Inside the dry hull of a pool robot, a bracket holds a gear motor and the bearing of a magnet rotor in line. The datum is the motor's axis and its front face; mm.

- Gear motor: 42 across, pilot 27.94 x 2, four M3 threads 7 deep on a 35 circle.
- Bearing 6902 (15 x 28 x 7) sits from 5.5 to 12.5 in front of the motor's face.
- The rotor's flange, 28 across, starts at 15.5. Its shoulder, 17.6 across, passes through the bracket.
- Magnets pull the rotor away from the motor with 170 N; torque reaches 5 N m.
- A steel plate 8 thick lies 50 below the axis, with 5.5 holes at ±16, 7.5 in front of the motor's face.
- A sheet 2 thick lies 26 above the axis, with 4.5 holes at ±19 in the same plane. It ties this bracket to its opposite number.
- 3,000 a year, for left and right.

Motor and bearing must share one axis, so one bore takes both: 27.98 across and 12.5 deep, cut from the motor's side. The motor's pilot enters its mouth and the bearing is pressed in behind. A lip with a 24.5 opening remains in front. The magnets pull the bearing against it, so no retainer is needed.

I mill the bracket from 6061-T6 plate, 52 wide, 76 tall and 15 thick. Face, bores and bolt circle come from one set-up, which keeps them square. If the foot alone held the 170 N, bending would be 170 x 50/1,950 mm³ = 4.4 MPa. The thickness is there for the bearing and the edge threads.

Two M5 threads enter the foot and two M4 the head, all at mid thickness. The shape is symmetrical about its upright centre line, so one part serves left and right.

CAD program (build123d, mm):

```python
"""Motor bracket. The gear motor bears on z = 0; one bore takes its pilot and the rotor's bearing."""

import math
from build123d import *

AXLE_Z = 95
CHASSIS_Z = 37
CHASSIS_T = 8
CHASSIS_TOP = CHASSIS_Z + CHASSIS_T
MOTOR_PCD = 35
BEARING = (15, 28, 7)
BEARING_AT = 5.5
BEARING_SEAT = 27.98
BRACKET_W, BRACKET_T, BRACKET_UP, BRACKET_FEET, BRACKET_HEAD, BRACKET_MOUTH = 52, 15, 26, 16, 19, 24.5


def polar(r, count, start=0):
    return [(r * math.cos(math.radians(start + 360 * k / count)), r * math.sin(math.radians(start + 360 * k / count))) for k in range(count)]


def motor_screws():
    return polar(MOTOR_PCD / 2, 4, 45)


foot = CHASSIS_TOP - AXLE_Z
with BuildPart() as bracket:
    with BuildSketch():
        with Locations((0, (foot + BRACKET_UP) / 2)):
            RectangleRounded(BRACKET_W, BRACKET_UP - foot, 2)
    extrude(amount=BRACKET_T)
    Hole(BRACKET_MOUTH / 2)
    with Locations(-Plane.XY):
        CounterSinkHole(BEARING_SEAT / 2, BEARING[1] / 2 + 0.4, BEARING_AT + BEARING[2], 90)
    with Locations(*motor_screws()):
        Hole(1.7)
    for y, turn, spread, d, core in ((foot, 90, BRACKET_FEET, 5, 4.2), (BRACKET_UP, -90, BRACKET_HEAD, 4, 3.3)):
        with Locations(*[Pos(x, y, BRACKET_T / 2) * Rot(turn, 0, 0) for x in (spread, -spread)]):
            Hole(d / 2, 2 * d + 1)
            Hole(core / 2, 2 * d + 4)

result = bracket.part
```
